Under a transformer's coils, three fans stand in a row on two rails, one along each long side. Design the rail. Datum: the middle of the row, at the fans' underside.

- Fans: 358 long over their end plates, 110 deep, 2.2 kg each, at x 0 and ±440. At one end the motor stands out 24.5 further. They stand on the end plates, each 17 long and rounded to 2 at its lower corners; between these the housing is at least 11 up. Each fan has M5 screws 342 apart lengthwise, 42 either side of the row's centre line. They go in from above; there is no access for nuts below.
- Air inlets in the fans' sides start 35 above the underside and must stay open.
- Two feet carry the rail at x ±330, with M6 screws from above, also 42 from the centre line.
- A fan must drop into place without measuring.
- Fan cables need something to be tied to.
- Room along the row: 1350.
- Warm, dusty air; 1200 a year.

The fans weigh little, so access and location decide the shape more than strength. A steel angle 30 × 30 × 5 does the work: its flat leg carries the fans and its upright leg guides them.

With a rail on each side, the upright legs form a trough. Each stands 1 mm from the fan's side, so a fan drops in with its holes lined up crosswise to within 1 mm and only has to be slid along to its screws. The leg rises 25 above the fan's underside and ends 10 below the air inlet. Cables can be tied along it.

Length is 1260, enough for the three fans, whose end plates reach x ±619. All holes lie on one line, 19 from the heel: six tapped M5 for the fans, as no nut can be held below, and two plain 6.6 for the M6 screws into the feet. These screws lie under the outer fans, so they go in first; their heads, 7 high with washers, clear the housing. The rail is sawn from stock angle, drilled and tapped; it needs no bend or weld. The angle must be sharp inside: common hot-rolled stock has a root radius of about 5, and the fans' lower corners would ride 0.8 up on it. Order it with a root radius of 2 at most, or mill the root down to that.

The model, in build123d:

```python
"""Fan rail. Angle with its heel on the x axis; the fans stand in the trough between two. The brief's datum is at y 61, z 5."""

from build123d import *

GAUGE = 660
FAN_D = 110
FAN_PITCH = 440
FAN_HOLES = (342, 84)
RAIL_L, RAIL_W, RAIL_T, RAIL_OUT, RAIL_PLAY = 1260, 30, 5, 347, 1
FAN_Y = RAIL_OUT - RAIL_T - RAIL_PLAY - FAN_D / 2
RAIL_HALF = RAIL_OUT - FAN_Y  # from the fans' middle to a rail's heel
FANS_X = (-FAN_PITCH, 0, FAN_PITCH)
CLEAR = {3: 3.1, 5: 5.5, 6: 6.6, 8: 9, 10: 11, 12: 13.5, 16: 17.5}
UNDER = (Align.CENTER, Align.CENTER, Align.MAX)
UP = (0, 0, 1)
REAR = (0, 1, 0)
RIGHT = (1, 0, 0)


def facing(point, way, x_dir=None):
    """A place whose z points along way."""
    return Plane(origin=point, z_dir=way, x_dir=x_dir or (REAR if way[0] else RIGHT)).location


def drill(points, way, d, depth):
    """Holes into a face that looks along way."""
    with Locations(*[facing(p, way) for p in points]):
        Cylinder(d / 2, depth, align=UNDER, mode=Mode.SUBTRACT)


hole_y = RAIL_HALF - FAN_HOLES[1] / 2
with BuildPart() as rail:
    with BuildSketch(Plane.YZ):
        Rectangle(RAIL_W, RAIL_T, align=Align.MIN)
        Rectangle(RAIL_T, RAIL_W, align=Align.MIN)
    extrude(amount=RAIL_L / 2, both=True)
    drill([(side * GAUGE / 2, hole_y, RAIL_T) for side in (-1, 1)], UP, CLEAR[6], RAIL_T)
    drill([(x + side * FAN_HOLES[0] / 2, hole_y, RAIL_T) for x in FANS_X for side in (-1, 1)], UP, 5, RAIL_T)  # M5

result = rail.part
```
